On the back of a support suit, two elastic bands must slide freely between a padded back and the corset strapped over it. Two of these parts, one on the other, hold the corset off along the spine. Datum: the spine's middle line, between the shoulder blades.

Requirements:
- The pair keeps at least 7.7 mm open, the height of the tallest band fitting.
- Hooks and band guides come as near as 20 mm to the middle line on both sides. The parts must not touch them.
- The back is flat from 12 mm above the datum downward, and bends above that.
- A stretch panel forks round the stack. The fork is 34 mm wide and its root lies 196 mm below the datum.
- The parts are sewn to the back, to each other and to the corset.
- They must not pack down under the corset's pressure or rot with sweat.
- 600 a year.

Two layers have to make 7.7 mm, so each is 4 mm thick and the stack stands 8 mm. Dense polyester felt suits this: it takes a needle, packs down less than soft foam would, and doesn't rot.

Hooks and guides leave 40 mm between them and the fork leaves 34 mm. A width of 28 mm clears the fork by 3 mm and the fittings by 6 mm on each side. The strip is 190 mm long. It starts at the datum, so it stays on the flat part of the back and needs no forming, and it ends 6 mm short of the fork's root. The corners are rounded at 10 mm.

A steel-rule die cuts the outline in one stroke. Both layers are the same piece, so one die serves all 600.

The model, in build123d:

```python
"""Spine strip. Two of these, one on the other, carry the corset, so that a channel stays open for a band on each side.
From the datum, X runs to the wearer's left and Y down the back. Z = 0 is the padded back's inner face, toward the wearer;
the strip is drawn as the first layer on its outer face, from Z = 4.8 to 8.8."""

import functools
import math
from collections import namedtuple
from itertools import takewhile
from build123d import *

CLOTH, LINING = 0.5, 0.3  # 600D polyester shell; lining of 210D polyester or mesh
COVERS = CLOTH + LINING
PLATE = 1
BAR = 3
BACK_FELT = 4
INSERT_CORNER = 10
BACK_FOAM = BAR
BACK_AT = (-250, 781, 14)  # x, z and slope of the back, between the shoulder blades
NAPE_ROWS = [(0, 0), (32, 0, 80), (160, -68)]
BACK_PAD_HALF = [(50, -108, 30), (112, -120, 20), (114, 60, 200), (100, 235, 12)]
SPINE_STRIP_FIELD = (-14, 14, 0, 190)  # parts the two bands
FAR = 1500  # more than any pattern is long
Fold = namedtuple("Fold", "flat start width angle radius")  # where it begins in the pattern and in space; angle and radius are positive away from the wearer
Panel = namedtuple("Panel", "form outline foam")  # lining, foam and shell of one outline, bound round the edge


def arc(radius, angle):
    """The step along an arc that leaves along X and curls toward Z."""
    return Pos(radius * math.sin(angle), 0, radius * (1 - math.cos(angle))) * Rot(0, -math.degrees(angle), 0)


def across(plane):
    """The same place on the wearer's other side."""
    return Plane(*((p.X, -p.Y, p.Z) for p in (plane.origin, plane.x_dir, plane.z_dir)))


class Run:
    """Flat facets in a row, each with X along the run and Z away from the wearer, and the radii of the folds between them."""

    def __init__(self, facets, radii):
        self.facets, self.radii = list(facets), list(radii)
        self.turns = [math.copysign(1, b.x_dir.dot(a.z_dir)) for a, b in zip(self.facets, self.facets[1:])]

    def __getitem__(self, span):
        first, last, _ = span.indices(len(self.facets))
        return Run(self.facets[first:last], self.radii[first:last - 1])

    def then(self, radius, run):
        return Run(self.facets + run.facets, [*self.radii, radius, *run.radii])

    def raised(self, lift):
        return Run([f.offset(lift) for f in self.facets], [r - turn * lift for r, turn in zip(self.radii, self.turns)])

    def backward(self, face=1):
        """The other way along; face -1 turns the cloth over, as in a strap that doubles back."""
        return Run([Plane(f.origin, -f.x_dir, f.z_dir * face) for f in self.facets[::-1]], self.radii[::-1])

    def mirrored(self):
        return Run(map(across, self.facets), self.radii)

    def moved(self, place):
        return Run([Plane(place * f.location) for f in self.facets], self.radii)


def profile(plane, rows):
    """A run through rows (x, y, fold radius) of a plane; the wearer is on its right hand."""
    ways = [(Vector(a[:2]), (Vector(b[:2]) - Vector(a[:2])).normalized()) for a, b in zip(rows, rows[1:])]
    facets = [Plane(plane.from_local_coords(at), plane.x_dir * way.X + plane.y_dir * way.Y, plane.y_dir * way.X - plane.x_dir * way.Y) for at, way in ways]
    return Run(facets, [row[2] for row in rows[1:-1]])


def upright(facet):
    """The plane of a profile that starts along a facet."""
    return Plane(facet.origin, facet.x_dir, -facet.y_dir)


def crosswise(x, z, slope):
    """A facet on the wearer's middle plane that runs to his left; its normal leans back from the vertical by slope."""
    return Plane((x, 0, z), (0, -1, 0), (math.sin(math.radians(slope)), 0, math.cos(math.radians(slope))))


def lengthwise(facet, way):
    """The same facet, run toward the feet (1) or the head (-1) on the back, and the other way round on the chest."""
    return Plane(facet.origin, facet.y_dir * way, facet.z_dir)


def alone(facet):
    return Run([facet], [])


class Form:
    """The surface that a piece lies on: runs that branch from one facet. That facet is the piece's XY plane, and the flat pattern's."""

    def __init__(self, *runs):
        self.place, self.arms = runs[0].facets[0], []
        for run in runs:
            self.arms.append([])
            for before, after, radius, turn in zip(run.facets, run.facets[1:], run.radii, run.turns):
                along = (before.z_dir * after.z_dir.dot(before.z_dir) - after.z_dir).normalized() * turn
                angle = math.radians(before.z_dir.get_angle(after.z_dir))
                corner = before.origin + along * ((after.origin - before.origin).dot(after.z_dir) / along.dot(after.z_dir))
                start = Plane(corner - along * (radius * math.tan(angle / 2)), along, before.z_dir)
                self.arms[-1].append((self.place.location.inverse() * start.location, turn * angle, turn * radius))

    @functools.cache
    def unrolled(self, lift):
        """The folds of each arm, for the layer that lies lift above the form."""
        arms = []
        for arm in self.arms:
            folds, flat, space = [], Location(), Pos(0, 0, lift)
            for start, angle, radius in arm:
                start, radius = start * Pos(0, 0, lift), radius - lift
                flat = flat * space.inverse() * start
                folds.append(Fold(flat, start, angle * radius, angle, radius))
                flat, space = flat * Pos(angle * radius, 0), start * arc(radius, angle)
            arms.append(folds)
        return arms

    def past(self, u, v, lift):
        """The last fold that a point of the pattern has entered (arm and number), and the point as seen from there."""
        for a, folds in enumerate(self.unrolled(lift)):
            spots = list(takewhile(lambda p: p.X > 0, ((f.flat.inverse() * Pos(u, v)).position for f in folds)))
            if spots:
                return a, len(spots) - 1, spots[-1]
        return None

    def frame(self, u, v, lift=0):
        """Where a point of the pattern comes to lie, with the pattern's own directions."""
        if not (found := self.past(u, v, lift)):
            return Pos(u, v, lift)
        a, k, spot = found
        fold = self.unrolled(lift)[a][k]
        rolled = min(spot.X, fold.width)
        return fold.start * arc(fold.radius, rolled / fold.radius) * Pos(spot.X - rolled, spot.Y) * Rot(*fold.flat.inverse().orientation)

    def graded(self, u, v, lift):
        """A point of the form's pattern in the pattern of an outer layer, which is longer round each fold."""
        if not (found := self.past(u, v, 0)):
            return u, v
        a, k, spot = found
        inner, outer = self.unrolled(0)[a][k], self.unrolled(lift)[a][k]
        spot = (outer.flat * Pos(spot.X + min(spot.X / inner.width, 1) * (outer.width - inner.width), spot.Y)).position
        return spot.X, spot.Y

    def wrap(self, pattern, lift, thick):
        """The flat pattern as a sheet that lies on the form, from lift to lift + thick."""
        laid, base = [], pattern.faces()
        for folds in self.unrolled(lift + thick / 2):
            rest, flat_to_space = base, None
            for fold in folds:
                before, inside, rest = (strip(rest, fold.flat, *span) for span in ((-FAR, 0), (0, fold.width), (fold.width, FAR)))
                if flat_to_space is None:
                    base = before
                else:
                    laid += [(face.moved(flat_to_space), flat_to_space) for face in before]
                laid += [item for face in inside for item in rolled_up(face.moved(fold.flat.inverse()), fold, thick)]
                flat_to_space = fold.start * arc(fold.radius, fold.angle) * Pos(-fold.width, 0, -thick / 2) * fold.flat.inverse()
            laid += [(face.moved(flat_to_space), flat_to_space) for face in rest if folds]
        laid += [(face.moved(Pos(0, 0, lift)), Location()) for face in base]
        underside = Shell([face for face, _ in laid])
        probe = underside.faces()[0]
        outward = Plane(min(laid, key=lambda item: (item[0].center() - probe.center()).length)[1]).z_dir
        return Solid.thicken(underside, math.copysign(thick, probe.normal_at().dot(outward)))


def strip(faces, flat, x0, x1):
    """What lies of these faces between two lines along a fold."""
    window = Face.make_rect(x1 - x0, 2 * FAR).moved(flat * Pos((x0 + x1) / 2, 0))
    return [part for face in faces for part in face.intersect(window) or [] if isinstance(part, Face) and part.area > 1e-4]


def rolled_up(face, fold, thick):
    """A strip of the pattern on the cylinder of its fold: the cylinder is trimmed by the strip as it is seen from above."""
    radius = fold.radius + thick / 2

    def seen(wire):
        spots = [[Vector(radius * math.sin((p.X / fold.width - 0.5) * fold.angle), p.Y) for p in e.positions([k / 12 for k in range(13)])] for e in wire.edges()]
        square = [min(max(p.X for p in s) - min(p.X for p in s), max(p.Y for p in s) - min(p.Y for p in s)) < 1e-6 for s in spots]
        return Wire([Edge.make_line(s[0], s[-1]) if line else Edge.make_spline(s, parameters=list(range(13))) for s, line in zip(spots, square)])

    cutter = Solid.extrude(Face(seen(face.outer_wire()), [seen(w) for w in face.inner_wires()]).moved(Pos(0, 0, -abs(radius))), (0, 0, 2 * abs(radius)))
    axis = Axis((0, 0, radius), (0, 1, 0))
    cylinder = Face.revolve(Edge.make_line((0, -FAR), (0, FAR)).rotate(axis, -70), 140, axis)
    middle = fold.start * Pos(0, 0, -thick / 2) * arc(radius, fold.angle / 2)
    return [(part.moved(middle), middle) for part in cylinder.intersect(cutter).faces()]


def both_halves(rows):
    """An outline from its left half."""
    return [*rows, *((-u, v, r) for u, v, r in rows[::-1])]


def oblong(u0, u1, v0, v1, corner=0):
    return [(u0, v0, corner), (u1, v0, corner), (u1, v1, corner), (u0, v1, corner)]


def flat_pattern(form, outline, lift, slots=()):
    """The outline, rows of (u, v, corner radius), as it is cut for the layer at lift; slots are (u, v, length, width, angle)."""
    corners = [(form.graded(u, v, lift), radius) for u, v, radius in outline]
    with BuildSketch(mode=Mode.PRIVATE) as pattern:
        with BuildLine():
            Polyline([spot for spot, _ in corners], close=True)
        make_face()
        for spot, radius in corners:
            if radius:
                fillet(pattern.vertices().sort_by_distance(spot)[0], radius)
        for u, v, length, width, angle in slots:
            with Locations(form.graded(u, v, lift)):
                SlotOverall(length, width, rotation=angle, mode=Mode.SUBTRACT)
    return pattern.sketch


def depth(panel):
    return panel.foam + COVERS


BACK = crosswise(*BACK_AT)
NAPE = profile(upright(lengthwise(BACK, -1)), NAPE_ROWS)
BACK_PAD = Panel(Form(alone(BACK), NAPE), both_halves(BACK_PAD_HALF), BACK_FOAM + PLATE)
form = BACK_PAD.form
outline = oblong(*SPINE_STRIP_FIELD, INSERT_CORNER)
lift = depth(BACK_PAD)
thick = BACK_FELT
slots = ()

pattern = flat_pattern(form, outline, lift + thick / 2, slots)
with BuildPart() as layer:
    add(form.wrap(pattern, lift, thick), clean=False)
part = layer.part
part.cut_from = (pattern, form, lift, thick, 1)

result = part
```
